Rotor shell for the roll motor of a camera gimbal: it holds the magnets, closes their flux and carries the camera's arm. Datum: motor's mounting face z = 0, arm toward +z.

- Magnet ring: 20.15 mm outside, 18.5 mm inside, z = 3.95 to 12.45, bonded and stopped at its upper end.
- Fixed tube inside ends at z = 14.2.
- Shaft: 5.02 mm seat up to z = 16.6, pressed in from the arm's side. Above is its 7 mm head, with a flat 3 mm from the axis at -y that must set the angle.
- Arm: flat seat at z = 17.2, M1.6 screws on radius 7.2 at 0° and ±110°. Landing moment there: 1 N·m.
- Bracket: 22.9 mm bore round the can's mouth. A fixed lug at +y, 48° wide at radius 11, reaches z = 3.2; turning must end 46° each way.
- Outdoors, dry; 20,000 a year.

Flux and arm both want steel here, thin round the magnets and thick at the end. The shell is 22 mm outside with a 0.9 mm wall, which stays 0.45 mm inside the bracket's bore. The end is 2.5 mm thick, so the arm's three M1.6 screws get a full thread right through it. Their uneven spacing lets the arm fit one way only.

I turn it from free-cutting bar and nickel plate it against rust. A step inside, at z = 12.45, stops the magnet ring.

The shaft's head sits in a pocket 0.6 mm deep with a matching flat, which sets the angle while the 5.00 mm bore takes the press fit. A chamfer leads the shaft in.

For the stop, the skirt runs down to z = 1.4 and is cut away beyond y = 3.8 up to z = 3.7, so it passes over the lug. At radius 11 the cut spans about 140°. Less the lug's 48°, that leaves 46° each way.

The model, in FreeCAD:

```python
"""Roll can. The arm is screwed to its end, where the pocket clocks the shaft; the notch in its skirt ends the roll."""

import math
import FreeCAD as App
import Part
from FreeCAD import Vector

M16 = 1.6


class ROLL:
    can = 22
    can_wall = 0.9
    can_top = 17.2
    can_floor = 14.7
    stator_z = 4.2
    stack = 8


CAN_Z, CAN_STEP = 3.7, 0.5
CAN_SEAT = 5
LEAD_IN = 0.3
MAGNET_PAST = 0.25  # the magnet ring overhangs each end of the stack
HEAD_D = 7
KEY_FLAT = 3
KEY_DEEP = 0.6
KEY_PLAY = 0.05
KEY_R = 1.5
SKIRT_Z = 1.4
SKIRT_NOTCH = 3.8
ROLL_HEAD_Z = ROLL.can_top - KEY_DEEP
FLANGE_SCREW_R = 7.2  # the screws stand unevenly, so that the arm fits the can one way only
FLANGE_SCREWS = [(FLANGE_SCREW_R * math.cos(math.radians(a)), FLANGE_SCREW_R * math.sin(math.radians(a))) for a in (0, 110, -110)]


def turned(*outline):
    """A half section of (radius, z) corners, revolved about z."""
    points = [Vector(r, 0, z) for r, z in outline]
    section = Part.Face(Part.makePolygon(points + points[:1]))
    return section.revolve(Vector(0, 0, 0), Vector(0, 0, 1), 360)


def magnet_end(motor):
    return motor.stator_z + motor.stack + MAGNET_PAST


def rotor_can(motor, mouth_z):
    """The magnet ring stops on the step inside."""
    outside, inside, step = motor.can / 2, motor.can / 2 - motor.can_wall, magnet_end(motor)
    return turned(
        (CAN_SEAT / 2, motor.can_top),
        (outside - LEAD_IN, motor.can_top),
        (outside, motor.can_top - LEAD_IN),
        (outside, mouth_z),
        (inside + LEAD_IN, mouth_z),
        (inside, mouth_z + LEAD_IN),
        (inside, step),
        (inside - CAN_STEP, step),
        (inside - CAN_STEP, motor.can_floor),
        (CAN_SEAT / 2, motor.can_floor),
    )


def skirt_notch():
    return Part.makeBox(2 * ROLL.can, ROLL.can - SKIRT_NOTCH, CAN_Z, Vector(-ROLL.can, SKIRT_NOTCH, 0))


def key_pocket():
    pocket = Part.makeCylinder(HEAD_D / 2 + 2 * KEY_PLAY, KEY_DEEP)
    pocket = pocket.cut(Part.makeBox(2 * HEAD_D, HEAD_D - KEY_FLAT - KEY_PLAY, 3 * KEY_DEEP, Vector(-HEAD_D, -HEAD_D, -KEY_DEEP)))
    corners = [e for e in pocket.Edges if e.BoundBox.ZLength > KEY_DEEP / 2 and e.CenterOfMass.y < -KEY_FLAT]
    return pocket.makeFillet(KEY_R, corners)


can = rotor_can(ROLL, SKIRT_Z)
can = can.cut(skirt_notch())
can = can.cut(key_pocket().translated(Vector(0, 0, ROLL_HEAD_Z)))

sink_r = CAN_SEAT / 2 + LEAD_IN
can = can.cut(Part.makeCone(0, sink_r, sink_r, Vector(0, 0, ROLL_HEAD_Z - sink_r)))

for x, y in FLANGE_SCREWS:
    can = can.cut(Part.makeCylinder(M16 / 2, ROLL.can_top - ROLL.can_floor, Vector(x, y, ROLL.can_floor)))

result = can
Part.show(result)
```
